- Joins two folding blades to a quadcopter's motor. 2000 a year, each balanced with its blades to 10 g mm.
- Datum: the motor cap's flat top, on the shaft's axis; x runs through both blade pivots.
- The shaft's head, 15 across and 3 high, stands up from the datum and is the centring surface.
- Two M5 screws go down into the cap at y = ±13.
- Pivots at x = ±30: a steel sleeve 11.95 across, whose foot stands at z = 7.5, with an M6 bolt down through it. The blade's lower washer, 26 across, lies at z = 9.
- Each blade's root sweeps a radius of 21.5 round its pivot, from z = 10 to 20. A tie plate lies above z = 22.3.
- At 3970 rpm each blade pulls outward with 4.1 kN, of which 2.3 kN reaches this part. Torque 11.3 N m, thrust 274 N.
- Spray and rain.

The blade's pull sets the material. A sleeve foot bears in a seat only 1.5 mm deep, so 2300 / (12 × 1.5) = 128 MPa presses on its wall, coming and going with every flight. 7075-T6 takes that with a wide margin, and its M6 threads, 7.5 mm long, hold the bolts' preload.

I mill it from bar in two set-ups, because balance depends on the true position of two pivot seats and one centring pocket. The pocket is 15 H7 wide and 3.3 mm deep, so it goes over the shaft's head without resting on it. A looser one centres too poorly: 0.1 mm of play would let a propeller of about 400 g sit 0.05 mm off the axis, which is 20 g mm, twice the limit. I ask the shaft's designer to grind the head to 15 h6; the play is then 0.029 mm at most, and the error 6 g mm. The H7 holds after anodising, which narrows the pocket by about 0.01 mm, so I bore it that much wider.

The body is 9 mm thick, 86 mm long and 38 mm wide at the middle, where the M5 screws pass. It narrows toward the ends, where 7 mm of metal stays outboard of each seat.

A post, 14 × 13 mm, rises in the middle between the blades' roots. It clears them by 1.5 mm and ends 0.8 mm below the tie plate. The hub is anodised black.

CAD program (OpenSCAD, mm):

```openscad
// Propeller hub.

$fn = 96;

CLEAR_M5 = 5.5;  // clearance holes
SHAFT_HEAD = [15, 3];
HUB_SCREW_Y = 13;
BLADE_AT = 30;
HUB_T = 9;
HUB_EAR = 13;
HUB_WAIST = 19.05;
HUB_POST = [14, 13, 12.5];
PIVOT_SEAT = [12, 1.5];
eps = 0.01;

module plan() {
    side = [
        [14, -HUB_WAIST],
        [BLADE_AT + HUB_EAR, -8.5],
        [BLADE_AT + HUB_EAR, 8.5],
        [14, HUB_WAIST]
    ];
    offset(r = 10) offset(delta = -10)
        polygon(concat(side, [for (p = side) -p]));
}

module post() {
    offset(r = 3) offset(delta = -3)
        square([HUB_POST[0], HUB_POST[1]], center = true);
}

module hub() {
    difference() {
        union() {
            linear_extrude(HUB_T) plan();
            linear_extrude(HUB_T + HUB_POST[2]) post();
        }
        for (s = [1, -1]) {
            translate([s * BLADE_AT, 0, -eps])
                cylinder(d = 6, h = HUB_T + 2 * eps);  // M6
            translate([s * BLADE_AT, 0, HUB_T - PIVOT_SEAT[1]])
                cylinder(d = PIVOT_SEAT[0], h = PIVOT_SEAT[1] + eps);
            translate([0, s * HUB_SCREW_Y, -eps])
                cylinder(d = CLEAR_M5, h = HUB_T + 2 * eps);
        }
        translate([0, 0, -eps])
            cylinder(d = SHAFT_HEAD[0], h = SHAFT_HEAD[1] + 0.3 + eps);  // H7 after anodising; centres on the shaft's head, which is h6
    }
}

hub();
```
